- Purpose: press the flange of a rubber skirt airtight onto one upright side of a hood frame, against 7 kPa of vacuum.
- The frame's face is 20 mm wide and 452 mm long. Take its centre as datum, with up positive.
- Three M10 bolts come through the frame at −146, +26 and +115 mm. They are tightened from the frame's far side.
- The flange is 3 mm thick and is to be squeezed to 2.5 mm.
- A roller's lug stands flush against the frame's inner edge, centred at +151 mm and less than 48 mm long at this level.
- A fold in the skirt starts 0.5 mm beyond the frame's outer edge.
- The left and right sides of the hood have the same bolt heights, with the lug always inboard.
- Damp, dusty surroundings. Yearly need: 20.

A flat bar the size of the frame's face, 20 by 452 mm, covers the whole flange and keeps clear of the skirt's fold. It is laser-cut from 10 mm mild steel S235.

The thickness does two jobs. It stiffens the bar over its longest gap between bolts, 172 mm, and it gives an M10 thread one full diameter of length. The five holes are tapped in the bar itself, so a fitter works from the far side with one spanner and holds no nuts.

The frame's three bolts alone wouldn't press the top of the flange properly, because the bar runs 111 mm past the top one. With rubber of about 3 MPa, the 0.5 mm squeeze takes 0.5 MPa, or 10 N per mm of bar, and that would bend the free end back by 10 × 111⁴ / (8 × 210,000 × 1,667) = 0.54 mm, more than the whole squeeze. The bottom end runs 80 mm past the lowest of the three and would give by 10 × 80⁴ / (8 × 210,000 × 1,667) = 0.15 mm, nearly a third of the squeeze. So the bar has two more M10 holes, at +200 and −200 mm. Only 26 mm then stands free at either end, and gives by 10 × 26⁴ / (8 × 210,000 × 1,667) = 0.002 mm. The designers of the skirt and the hood are asked for two more M10 bolts a side, each with an 11 mm hole to match through skirt, frame and back plate, and for a 23 mm hole at +200 mm in the duct flange behind the frame, to let the socket in.

At +151 mm each long edge is relieved by 1.5 mm over 48 mm, to clear the roller's lug. Only the inner edge needs it, but with both edges cut the bar fits left and right whichever face is up. The corners have a 2 mm radius so as not to cut the rubber. Zinc plating protects bar and threads.

The model, in FreeCAD:

```python
"""Side clamp."""

import FreeCAD as App
import Part
from FreeCAD import Vector

SEAL_Z = 564
FRAME = 226
FRAME_W = 20
SIDE_CLAMP_T = 10
SIDE_BOLTS = [-200, -146, 26, 115, 200]  # the outer two hold the bar's ends down
ROLLER_Z = (120, 715)


def holes(places, d, thick):
    return [Part.makeCylinder(d / 2, thick, Vector(x, y, 0)) for x, y in places]


def clamp_strip(length, thick, bolts, d, lug=None):
    strip = Part.makeBox(FRAME_W, length, thick, Vector(-FRAME_W / 2, -length / 2, 0))
    corners = [e for e in strip.Edges if e.BoundBox.ZLength > thick / 2]
    strip = strip.makeFillet(2, corners)
    cuts = holes([(0, y) for y in bolts], d, thick)
    if lug:
        for x in (-FRAME_W / 2, FRAME_W / 2):
            # clears the roller's lug
            cuts.append(Part.makeBox(3, 48, thick, Vector(x - 3 / 2, lug - 48 / 2, 0)))
    return strip.cut(cuts)


def make_side_clamp():
    return clamp_strip(2 * FRAME, SIDE_CLAMP_T, SIDE_BOLTS, 10, lug=ROLLER_Z[1] - SEAL_Z)


result = make_side_clamp()
Part.show(result)
```
